A solar toy's motor turns at up to 1,800 rpm, stalls at 0.8 mN m and needs a pinion that a child can press on its plain 2 mm shaft. From the shaft's end, the motor's front boss begins 9 mm in, and the mating gear is 2 mm wide with its middle 4 mm in, drifting 0.5 mm each way. That gear has 44 teeth of module 0.5 and 20°, a profile shift of -0.25 and teeth thinned by 0.15 mm; the shafts run dry, 14 mm apart under the toy's weight and up to 14.3 mm when it is lifted, and 20,000 pinions are used a year.

Centres of 14 mm at module 0.5 leave 2 x 14 / 0.5 - 44 = 12 teeth. So few teeth are undercut at 20°, so I shift the profile by +0.25, which removes most of it and matches the gear's -0.25. Thinning these teeth by 0.05 mm brings the backlash to 0.2 mm at 14 mm. At 14.3 mm it grows to about 0.4 mm and the contact ratio falls from 1.5 to just under 1, so the gears may run roughly while the toy is held up.

Moulded acetal runs dry and wears little, and the tooth force is only 0.8 / 3 = 0.27 N. The piece is straight and 8 mm long, so it needs no draft.

That length leaves 3 mm on each side of the gear, against a drift of 0.5 mm, and keeps 1 mm clear of the motor's boss.

The bore is 2.1 mm with three thin ribs that stand in to 1.9 mm. They crush on the shaft and forgive small differences in size, but over the full 8 mm the push may pass 50 N and has to be tested. A chamfer at one end leads the shaft in. About 1.3 mm of wall lies between bore and tooth root.

The part in build123d (millimetres):

```python
"""Pinion. z = 0 is its end toward the motor; the other end, at z = 8, is flush with the shaft's end."""

from math import acos, cos, pi, radians, sin, tan
from build123d import *

BORE, RIB_BORE, RIBS, RIB_W = 2.1, 1.9, 3, 0.25  # thin ribs grip the shaft and crush as it is pushed in
LEAD_IN = 0.3  # chamfer at the bore's mouth
MODULE, PRESSURE_ANGLE, DEDENDUM, ROOT_FILLET = 0.5, 20, 1.5, 0.15
PINION_TEETH = 12
SHIFT = 0.25
PINION_THINNING = 0.05
PINION_L = 8  # long, so the mating gear stays in mesh as it drifts


def ribbed_bore(length, mouth=RIB_BORE + 2 * LEAD_IN):
    """A bore with crush ribs for the 2 mm shaft, and a lead-in at z = 0."""
    with BuildPart() as bore:
        with BuildSketch():
            Circle(BORE / 2)
            with PolarLocations(BORE / 2, RIBS):
                Rectangle(RIB_W, RIB_W, mode=Mode.SUBTRACT)
        extrude(amount=length)
        with BuildSketch(Plane.XZ):
            Polygon((0, 0), (mouth / 2, 0), (RIB_BORE / 2, LEAD_IN), (RIB_BORE / 2, length), (0, length), align=None)
        revolve(axis=Axis.Z)
    return bore.part


def gear_outline(teeth, shift, thinning):
    """Involute teeth, the first on +x."""
    alpha, pitch_r = radians(PRESSURE_ANGLE), MODULE * teeth / 2
    base_r, tip_r, root_r = pitch_r * cos(alpha), pitch_r + MODULE * (1 + shift), pitch_r - MODULE * (DEDENDUM - shift)
    thickness = MODULE * (pi / 2 + 2 * shift * tan(alpha)) - thinning
    start_r = max(base_r, root_r)

    def flank(r, side, tooth):
        roll = acos(min(base_r / r, 1))
        angle = 2 * pi * tooth / teeth + side * (thickness / (2 * pitch_r) + tan(alpha) - alpha - tan(roll) + roll)
        return r * cos(angle), r * sin(angle)

    with BuildSketch() as outline:
        with BuildLine():
            for k in range(teeth):
                for side in (-1, 1):
                    ThreePointArc(*[flank(r, side, k) for r in (start_r, (start_r + tip_r) / 2, tip_r)])
                    if root_r < start_r:
                        Line(flank(root_r, side, k), flank(start_r, side, k))
                Line(flank(tip_r, -1, k), flank(tip_r, 1, k))
                Line(flank(root_r, 1, k), flank(root_r, -1, k + 1))
        make_face()
        fillet([v for v in outline.vertices() if Vector(v).length < root_r + 0.01], ROOT_FILLET)
    return outline.sketch


with BuildPart() as pinion:
    extrude(gear_outline(PINION_TEETH, SHIFT, PINION_THINNING), amount=PINION_L, dir=(0, 0, 1))
    add(ribbed_bore(PINION_L), mode=Mode.SUBTRACT)

result = pinion.part
```
